The rear half of a robot's skirt hides the castors, and moves as its bumper: 4 mm forward, 8 mm aft.

Datum: floor, midway between the drive wheels; y aft.

- It meets the front half at y 0 with a 1 mm gap. Half widths there: 247 mm at 44 mm height (the lower edge), 284 at 108, 308 at 200, 311 at the 275 mm rim. A shell starts at 278 mm.
- Castors: pivots at x ±130, y 205; they sweep a 57 mm radius, 65 mm high.
- The base plate's edge, at y 240 and 75 to 87 mm up, backs it against kicks.
- On its back: 8 mm stems of two charging pads, 105 mm up, 8 degrees to each side; a 15.7 mm receiver, 145 mm up; two 17 mm sensor sleeves, 29 mm apart, 186 mm up.
- Depth behind the datum: at most 280 mm.
- 200 a year.

A bowl this wide, 200 times a year, suits vacuum forming: ABS over one tool, then trimming and drilling. The wall is 3 mm as formed. The sheet stretches to about twice its area, so it starts at about 6 mm.

The half widths grow from the lower edge to the rim. I let the depth grow too, from 248 to about 259 mm, so the piece draws off its tool. In plan the lower part is much squarer than the rim, which lets it pass some 20 mm behind the castors' pivots, clear of their stems.

The castors still sweep to y 262, about 30 mm beyond the wall there. Each gets an arch from x 72 to 194 and 70 mm high. That clears the swept width of 73 to 187 mm and the 65 mm height.

At the base plate the inner wall lies at about y 247. After 4 mm of forward travel 3 mm remain, so the bumper moves freely, and a harder kick lands on the plate.

The holes are drilled square to the wall: 8.2 mm for the pads' stems, 16 mm for the receiver and 17.2 mm for the sleeves.

The part in CadQuery (millimetres):

```python
"""Rear skirt."""

import math
import cadquery as cq


def sin(degrees):
    return math.sin(math.radians(degrees))


def cos(degrees):
    return math.cos(math.radians(degrees))


SIDES = (1, -1)  # left, right
FULL = 0.6  # fullness of the base's oval
SEAM_GAP = 1
SKIRT_WALL = 3
SKIRT_LOW = 44
SKIRT_TOP = 275
SKIRT_ROWS = (
    (22, 220, 221, 246, 0.9),
    (44, 247, 228, 248, 0.86),
    (72, 267, 235, 250, 0.79),
    (108, 284, 242, 252, 0.71),
    (152, 299, 248, 255, 0.64),
    (200, 308, 253, 257, 0.61),
    (249, 311, 258, 259, 0.6),
    (298, 312, 260, 260, 0.6),
)
SONAR_Z = 186
SONAR_PITCH = 29
SONAR_HOLE = 17.2
AFT = 180
RECEIVER_Z = 145
RECEIVER_PORT = 16
ARCH_X, ARCH_TOP, ARCH_R = (72, 194), 70, 12  # the rear castors swing through these
CONTACT_ANGLES = (172, -172)
CONTACT_Z = 105
CONTACT_PORT = 8.2


def quarters(half, depth, back, back_full):
    """The left half of a plan outline, from the front to the back."""
    flank = FULL * depth
    return [
        cq.Edge.makeBezier([cq.Vector(x, y, 0) for x, y in points])
        for points in (
            ((0, -depth), (FULL * half, -depth), (half, -flank), (half, 0)),
            ((half, 0), (half, flank), (back_full * half, back), (0, back)),
        )
    ]


def ring_through(points):
    edge = cq.Edge.makeSpline(
        [cq.Vector(p) for p in points],
        periodic=True,
        parameters=list(range(len(points) + 1)),
    )
    return cq.Wire.assembleEdges([edge])


def largest_face(solid):
    return max(solid.Faces(), key=lambda face: face.Area())


def skirt_skin():
    """The solid lofted through plan outlines."""
    rings = []
    for z, half, depth, back, back_full in SKIRT_ROWS:
        left = [
            (p.x, p.y, z)
            for edge in quarters(half, depth, back, back_full)
            for p in (edge.positionAt(k / 10, mode="parameter") for k in range(10))
        ]
        rings.append(ring_through([*left, (0, back, z), *[(-x, y, z) for x, y, _ in left[:0:-1]]]))
    return cq.Solid.makeLoft(rings)


def skirt_room(form, wall):
    """The room inside the skin's wall."""
    outside, rings = largest_face(form), []
    u0, u1, v0, v1 = outside._uvBounds()
    for v in (k / 90 for k in (0, 1, 2, 3, 4.5, *range(6, 91, 3))):
        points = []
        for u in range(80):
            normal, point = outside.normalAt(u0 + (u1 - u0) * u / 80, v0 + (v1 - v0) * v)
            normal = normal.normalized()
            if v == 0:  # the lowest ring stays in its plane
                normal = cq.Vector(normal.x, normal.y, 0) * (1 / (1 - normal.z**2))
            points.append(point - normal * wall)
        if v == 1:
            level = sum(p.z for p in points) / len(points)
            points = [cq.Vector(p.x, p.y, level) for p in points]
        rings.append(ring_through(points))
    return cq.Solid.makeLoft(rings)


def on_skirt(form, angle, z):
    """The workplane that touches the skirt at an angle from the nose, its normal pointing out."""
    start = cq.Vector(0, 0, z)
    ray = cq.Edge.makeLine(start, start + cq.Vector(sin(angle), -cos(angle), 0) * 400)
    point = ray.intersect(form).Edges()[0].endPoint()
    normal = largest_face(form).normalAt(point)
    return cq.Workplane(cq.Plane(point, cq.Vector(0, 0, 1).cross(normal), normal))


form = skirt_skin()
room = skirt_room(form, SKIRT_WALL)

skirt = (
    cq.Workplane(origin=(0, SEAM_GAP / 2, SKIRT_LOW))
    .box(800, 400, SKIRT_TOP - SKIRT_LOW, centered=(True, False, False))
    .intersect(cq.Workplane(obj=form))
    .cut(cq.Workplane(obj=room))
)

arches = (
    cq.Workplane("XZ")
    .pushPoints([(side * sum(ARCH_X) / 2, 0) for side in SIDES])
    .rect(ARCH_X[1] - ARCH_X[0], 2 * ARCH_TOP)
    .extrude(-300)
    .edges("|Y")
    .fillet(ARCH_R)
)
skirt = skirt.cut(arches)

for angle in CONTACT_ANGLES:
    skirt = skirt.cut(on_skirt(form, angle, CONTACT_Z).circle(CONTACT_PORT / 2).extrude(10, both=True))

sonar = (
    on_skirt(form, AFT, SONAR_Z)
    .rarray(SONAR_PITCH, 1, 2, 1)
    .circle(SONAR_HOLE / 2)
    .extrude(10, both=True)
)
receiver = on_skirt(form, AFT, RECEIVER_Z).circle(RECEIVER_PORT / 2).extrude(10, both=True)

result = skirt.cut(sonar).cut(receiver)
```
